This blade cuts grass under a slope mower and stands the stems up as it passes. It swings freely, so that it can fold back from a stone.

- Its pivot circles 180 mm from the spindle's axis at 2,800 rpm.
- The pivot is a hardened journal, 24 mm in diameter. Between the rotor arm above and the journal's head below there is 5.5 mm of room.
- The head is 42 mm across and 8 mm deep.
- The cutting plane lies 20 mm below the arm's underside. Nothing of the pivot may hang below it.
- The deck's side wall is 307 mm from the spindle's axis. The cut should reach at least 290 mm.
- Sand, stones and wet grass. It must bend rather than shatter, and can be reground.
- 1,000 a year, plus spares.

Stones and sand call for a hard but tough sheet: wear steel of 450 HB, 5 mm thick, which leaves 0.5 mm of play on the journal. It is laser-cut, bent with 20 mm inside radii, as this steel needs, and ground.

The eye is 50 mm wide with a 24.4 mm hole. Between 34 and 56 mm from the pivot the blade is cranked down by 14.5 mm, which puts its edge in the cutting plane, below the journal's head. The tip is 119 mm from the pivot, so its corner reaches 300 mm from the spindle's axis and clears the wall by 7 mm. As the blade folds back, the corner swings out to 180 + √(119² + 25²) = 302 mm, which still leaves 5 mm.

A blade of about 0.26 kg, with its centre at 235 mm, pulls with 0.26 × 0.235 × 293² = 5.2 kN. The part beyond the crank bends it to about 200 MPa, far below this steel's yield.

The last 53 mm of the leading edge has a 30° bevel. Behind it a 39 mm wing rises 8 mm and lifts the grass.

The part in build123d (millimetres):

```python
"""Lift blade. A low wing at the trailing edge stands the grass up."""

import math
from build123d import *

SIDES = (-1, 1)  # right and left of a sheet's middle line
BLADE_L = 120
BLADE_W = 50
BLADE_T = 5
BLADE_DROP = 14.5
BLADE_JOURNAL = 24


def elevation(y=0):
    """Sketches in x and z; its normal is -y."""
    return Plane.XZ.offset(-y)


def end_view(x=0):
    """Sketches in y and z."""
    return Plane.YZ.offset(x)


def outline(points, mode=Mode.ADD):
    """A polygon through the points, whichever way round they run."""
    points = list(points)
    area = sum(a[0] * b[1] - a[1] * b[0] for a, b in zip(points, points[1:] + points[:1]))
    return Polygon(*(points if area > 0 else points[::-1]), align=None, mode=mode)


def round_corners(sketch, points, radius):
    fillet([sketch.vertices().sort_by_distance((*p, 0))[0] for p in points], radius)


def holes(points, d):
    with Locations(*points):
        Circle(d / 2, mode=Mode.SUBTRACT)


def bent_section(middle, t, r):
    """The section of a sheet that is bent with inside radius r at each corner of its middle line."""
    line = [Vector(*p) for p in middle]
    ways = [(b - a).normalized() for a, b in zip(line, line[1:])]
    left = [Vector(-w.Y, w.X) for w in ways]
    mitres = [left[0], *((a + b) / (1 + a.dot(b)) for a, b in zip(left, left[1:])), left[-1]]
    faces = {s: [tuple(p + m * s * t / 2)[:2] for p, m in zip(line, mitres)] for s in SIDES}
    with BuildSketch() as section:
        outline(faces[1] + faces[-1][::-1])
        for k in range(1, len(line) - 1):
            inner = 1 if ways[k - 1].cross(ways[k]).Z > 0 else -1
            round_corners(section, [faces[inner][k]], r)
            round_corners(section, [faces[-inner][k]], r + t)
    return section.sketch


BEVEL, BEVEL_FROM, BLADE_TIP = 30, 66, BLADE_L - 1
CRANK_X = (34, 56)


def blade_bevel(z):
    """Grinds the leading edge from BEVEL_FROM to the tip."""
    with BuildSketch(end_view(BEVEL_FROM)) as wedge:
        run = (BLADE_T + 1) / math.tan(math.radians(BEVEL))
        outline([(BLADE_W / 2, z), (BLADE_W / 2, z + BLADE_T + 1), (BLADE_W / 2 - run, z + BLADE_T + 1)])
    extrude(wedge.sketch, BLADE_L, mode=Mode.SUBTRACT)


def blade_plan(trailing):
    with BuildSketch() as shape:
        Circle(BLADE_W / 2)
        outline([(0, BLADE_W / 2), (BLADE_TIP, BLADE_W / 2), *trailing, (0, -BLADE_W / 2)])
        holes([(0, 0)], BLADE_JOURNAL + 0.4)
    return shape.sketch


def cranked_blade(edge_z, trailing):
    """z = 0 is the cutting height, and the z axis is the pivot's, 180 from the spindle's. The eye lies under the rotor arm and the edge is cranked down from it, so nothing of the pivot hangs below the cut."""
    eye, edge = BLADE_DROP + BLADE_T / 2, edge_z + BLADE_T / 2
    extrude(elevation() * bent_section([(-BLADE_W, eye), (CRANK_X[0], eye), (CRANK_X[1], edge), (BLADE_TIP, edge)], BLADE_T, 20), BLADE_W / 2, both=True)
    extrude(blade_plan(trailing), 2 * BLADE_DROP, mode=Mode.INTERSECT)
    blade_bevel(edge_z)


z, wing = BLADE_T / 2, 76
with BuildPart() as blade:
    cranked_blade(0, [(BLADE_TIP, -8), (wing - 6, -8), (wing - 12, -BLADE_W / 2)])
    extrude(end_view(wing) * bent_section([(-6, z), (-13, z), (-36, z + 8)], BLADE_T, 20), BLADE_TIP - wing - 4, dir=(1, 0, 0))

result = blade.part
```
